- Carries a needle slider in front of a vertical tool plate and lets it be set fore and aft.
- Datum: plate's front face, centre line, slider's mid-height.
- Plate: M5 threads at x = ±25, heights 2 and -26; holes for 5 mm dowels at x = ±42, height 0.
- Slider: 71.6 wide, 20 thick, 82 long, needle at its front end. The needle must be settable from 110 to 172 forward.
- Two M4 thumb screws enter the slider's right side at mid-height, 22 and 76 behind the needle, and clamp it.
- Heater, hose and needle stand above and below the slider within x = ±30.
- Load: 49 N down at the needle.
- Oil drips, warm parts nearby.
- Make 300 a year.

With things standing above and below the slider, the holder must be open in the middle: a fork, milled from one 6061 block and painted.

The arms are 66 apart, and ways 72 wide and 20.4 high hold the slider by nearly 3 on each side. A 5 wide slot for the thumb screws runs from 32 to 152 forward. Its ends stop the screws, so the slider halts 12 short of the end of the ways, where the cutter leaves round corners.

The arms reach 180 forward and are 30 deep. Two arms have about 72,000 mm⁴, so 49 N at 172 bends them 0.02 mm. Below them, gussets 3.5 thick deepen the root to 50 and taper to nothing at the nose. The space between them leaves the lower screws open to a key. The rear wall is 15, enough for pressed dowels.

CAD program (FreeCAD, mm):

```python
"""Holder. A fork whose ways carry the slider fore and aft, with a gusset under the outer edge of each arm.

Drawn at its place in the machine: x from the centre line, y to the rear with the plate's front face at 372, z up with the slider's mid-height at 402.
"""

import FreeCAD as App
import Part
from FreeCAD import Vector

BACK = Vector(0, 1, 0)
SIDES = (-1, 1)
CLEAR = {3: 3.4, 4: 4.5, 5: 5.5, 6: 6.6, 8: 9}
PRESS = 0.02  # holes for pins are reamed so much under size, their mates so much over
DOWEL_D, DOWEL_L, DOWEL_PROUD = 5, 12, 4  # ISO 2338
DOWEL_TIGHT = DOWEL_D - PRESS
LIP_H = 22
FLOOR_T = 10
RISER_TOP = 46
BRIDGE_Y = 462
X_FLOOR = BRIDGE_Y + LIP_H
HEAD_BACK = X_FLOOR - RISER_TOP
Z_FLOOR = HEAD_BACK - FLOOR_T
TOOL_T = 10
TOOL_FRONT = Z_FLOOR - RISER_TOP - TOOL_T
HOLDER_W, HOLDER_L, HOLDER_TOP, HOLDER_NOSE, HOLDER_H, HOLDER_FLAT = 100, 180, 417, 30, 50, 47
FORK_GAP, WAY_W, WAY_H, HOLDER_WALL, GUSSET_T, GUSSET_CORNER = 66, 72, 20.4, 15, 3.5, 10
WAY_END, WAY_CUTTER = HOLDER_WALL + 1, 26  # the ways run out with the cutter's radius
HOLDER_SCREWS, FORK_CORNER = [(k * 25, z) for z in (376, 404) for k in SIDES], 3.5
HOLDER_DOWELS = [(k * 42, 402) for k in SIDES]
SLIDER_Z = 402
KNOB_SLOT = (220, 340)
KNOB_SLOT_W = 5


def drill(shape, points, d, depth):
    """Holes from the back face, one at each point."""
    return shape.cut([Part.makeCylinder(d / 2, depth, p, -BACK) for p in points])


def dowel_seat(shape, points, depth=DOWEL_L - DOWEL_PROUD + 1):
    return drill(shape, points, DOWEL_TIGHT, depth)


def slot_along_y(x, y0, y1, z, width):
    """A round-ended slot's face in the plane at x."""
    r = width / 2
    a, b = y0 + r, y1 - r
    edges = [
        Part.LineSegment(Vector(x, a, z - r), Vector(x, b, z - r)).toShape(),
        Part.Arc(Vector(x, b, z - r), Vector(x, y1, z), Vector(x, b, z + r)).toShape(),
        Part.LineSegment(Vector(x, b, z + r), Vector(x, a, z + r)).toShape(),
        Part.Arc(Vector(x, a, z + r), Vector(x, y0, z), Vector(x, a, z - r)).toShape(),
    ]
    return Part.Face(Part.Wire(edges))


nose, bottom = TOOL_FRONT - HOLDER_L, HOLDER_TOP - HOLDER_H
side = [
    (nose, HOLDER_TOP - HOLDER_NOSE),
    (TOOL_FRONT - HOLDER_FLAT, bottom),
    (TOOL_FRONT, bottom),
    (TOOL_FRONT, HOLDER_TOP),
    (nose, HOLDER_TOP),
]
outline = Part.makePolygon([Vector(-HOLDER_W / 2, y, z) for y, z in side + side[:1]])
holder = Part.Face(outline).extrude(Vector(HOLDER_W, 0, 0))
nose_edges = [e for e in holder.Edges if abs(e.CenterOfMass.y - nose) < 0.01 and e.BoundBox.XLength > 1]
holder = holder.makeFillet(1.5, nose_edges)

knob_slot = slot_along_y(-HOLDER_W / 2 - 1, KNOB_SLOT[0], KNOB_SLOT[1], SLIDER_Z, KNOB_SLOT_W)
holder = holder.cut(knob_slot.extrude(Vector(HOLDER_W + 2, 0, 0)))

for width, end, radius, z0, z1 in (
    (HOLDER_W - 2 * GUSSET_T, TOOL_FRONT - HOLDER_WALL, GUSSET_CORNER, bottom, HOLDER_TOP - HOLDER_NOSE),
    (FORK_GAP, TOOL_FRONT - HOLDER_WALL, FORK_CORNER, bottom, HOLDER_TOP),
    (WAY_W, TOOL_FRONT - WAY_END, WAY_CUTTER / 2, SLIDER_Z - WAY_H / 2, SLIDER_Z + WAY_H / 2),
):
    pocket = Part.makeBox(width, 2 * HOLDER_L, z1 - z0, Vector(-width / 2, end - 2 * HOLDER_L, z0))
    pocket = pocket.makeFillet(radius, [e for e in pocket.Edges if e.BoundBox.ZLength > 1])
    holder = holder.cut(pocket)

holder = drill(holder, [Vector(x, TOOL_FRONT, z) for x, z in HOLDER_SCREWS], CLEAR[5], HOLDER_WALL)
holder = dowel_seat(holder, [Vector(x, TOOL_FRONT, z) for x, z in HOLDER_DOWELS])

result = holder.removeSplitter()
Part.show(result)
```
